Job: close the far end of a welding chuck's bed, carry the free end of its screw and stop the carriage. Origin on the screw's axis at the bed's end face; y is up.

1. The bed's two ways end at x = ±47 to ±77 and top out at y = 25. They have M12 threads, 22 mm deep, at x = ±60, y = 9 and -38, and 6 mm dowels standing 7 mm proud at x = ±60, y = -18.
2. The screw's bush is 30.04 mm outside and 10.5 mm long, with a 48 mm flange on the bed side. Its grease groove lies 6 mm from the end face and needs a grease nipple.
3. The carriage slides at y = 25 and up, and may arrive with 12 kN. Its underside is relieved 2 mm between x = 40 and 67.5 on each side.
4. Work may overhang above y = 45.

The screw takes no end thrust here. 40 a year.

The plate is 154 mm wide, to cover both ways, and 85 mm high, from y = 28 down to -57. The top edge stands 3 mm above the ways and is the carriage's stop. Over the roughly 93 mm of width where the carriage is not relieved, 12 kN gives 12 000 / (93 × 3) = 43 MPa, which mild steel takes easily. It stays well under any overhanging work.

At 15 mm thick it holds the full 10.5 mm of bush in a 30 mm bore, as a press fit. A 1 mm chamfer on the bed side leads the bush in.

Four 13.5 mm holes take M12 bolts into the ways. The dowels find one round hole and one slot, so they set the bush's position without fighting each other. An M6 nipple thread in the bottom edge runs on as a drilled hole to the bush's groove.

It is milled from S235 flat, bored, and blackened against rust.

The part in build123d (millimetres):

```python
"""End plate."""

from math import radians, tan
from build123d import *

METRIC = {6: (1.0, 5.0, 6.6), 8: (1.25, 6.8, 9.0), 10: (1.5, 8.5, 11.0), 12: (1.75, 10.2, 13.5), 16: (2.0, 14.0, 17.5), 20: (2.5, 17.5, 22.0)}
DRILL_POINT = 118
MOUTH = 0.5  # chamfer at the mouth of a hole
EDGE = 1  # chamfer on the edges of plates
REAM_STOCK = 0.2
DOWEL_SLOT = 2
WAY_W = 30
WAY_GAP = 94
WAY_HOLE_Y = 60
WAY_OUT = WAY_GAP / 2 + WAY_W
AXIS_DROP = 25  # from the top of the ways to the screw's axis
END_T, END_H, END_STOP = 15, 85, 3  # they stand END_STOP above the ways and stop the carriages
END_CORNER = 3
END_BOLT = 12
END_BOLT_UP = 9
END_BOLT_DOWN = 38
DOWEL, DOWEL_L, DOWEL_IN, END_DOWEL_DOWN = 6, 20, 13, 18  # the dowels between the ways and this plate
DOWEL_HOLE, DOWEL_DEPTH = DOWEL + 0.03, DOWEL_L - DOWEL_IN + 1
END_TOP = AXIS_DROP + END_STOP
END_BOTTOM = END_TOP - END_H
JOURNAL_D = 25
BUSH_D = 30
GREASE_AT = 6
NIPPLE, NIPPLE_THREAD = 6, 5.5  # DIN 71412 C
THRUST_D = 37
THRUST_SUNK = 4
THRUST_PLAY = 0.3
END_BOLTS = [(s * WAY_HOLE_Y, y) for s in (1, -1) for y in (END_BOLT_UP, -END_BOLT_DOWN)]
HANGING = (Align.CENTER, Align.CENTER, Align.MAX)


def turned(outline):
    """The solid that an outline of (radius, z) sweeps about Z."""
    return Solid.revolve(Face(Wire.make_polygon([(r, 0, z) for r, z in outline])), 360, Axis.Z)


def point(d):
    return d / 2 / tan(radians(DRILL_POINT / 2))


def blind_hole(d, depth, drill, drill_depth):
    """A tapped or reamed hole below z = 0, with its chamfered mouth and the drilled hole under it."""
    return turned([(0, 0), (d / 2 + MOUTH, 0), (d / 2, -MOUTH), (d / 2, -depth), (drill / 2, -depth), (drill / 2, -drill_depth), (0, -drill_depth - point(drill))])


def through_hole(d, depth, mouth=MOUTH):
    return turned([(0, 0), (d / 2 + mouth, 0), (d / 2, -mouth), (d / 2, -depth), (0, -depth)])


thrust_seat = False

with BuildPart() as plate:
    with BuildSketch():
        with Locations((0, END_TOP - END_H / 2)):
            RectangleRounded(2 * WAY_OUT, END_H, END_CORNER)
    extrude(amount=END_T)
    chamfer(plate.edges().group_by(Axis.Z)[-1], EDGE)
    with Locations(*END_BOLTS):
        Hole(METRIC[END_BOLT][2] / 2)
    with Locations(Rot(0, 180, 0)):
        add(through_hole(BUSH_D, END_T, EDGE), mode=Mode.SUBTRACT)
        with Locations((-WAY_HOLE_Y, -END_DOWEL_DOWN)):
            add(blind_hole(DOWEL_HOLE, DOWEL_DEPTH, DOWEL - REAM_STOCK, DOWEL_DEPTH + 2), mode=Mode.SUBTRACT)
    with BuildSketch():
        with Locations((-WAY_HOLE_Y, -END_DOWEL_DOWN)):
            SlotOverall(DOWEL_HOLE + DOWEL_SLOT, DOWEL_HOLE)
    extrude(amount=DOWEL_DEPTH, mode=Mode.SUBTRACT)
    with Locations(Pos(0, END_BOTTOM, GREASE_AT) * Rot(90, 0, 0)):
        add(blind_hole(NIPPLE, NIPPLE_THREAD + 2, METRIC[NIPPLE][1], -END_BOTTOM - JOURNAL_D / 2), mode=Mode.SUBTRACT)
    if thrust_seat:
        with Locations((0, 0, END_T)):
            Cylinder((THRUST_D + THRUST_PLAY) / 2, THRUST_SUNK, align=HANGING, mode=Mode.SUBTRACT)

result = plate.part
```
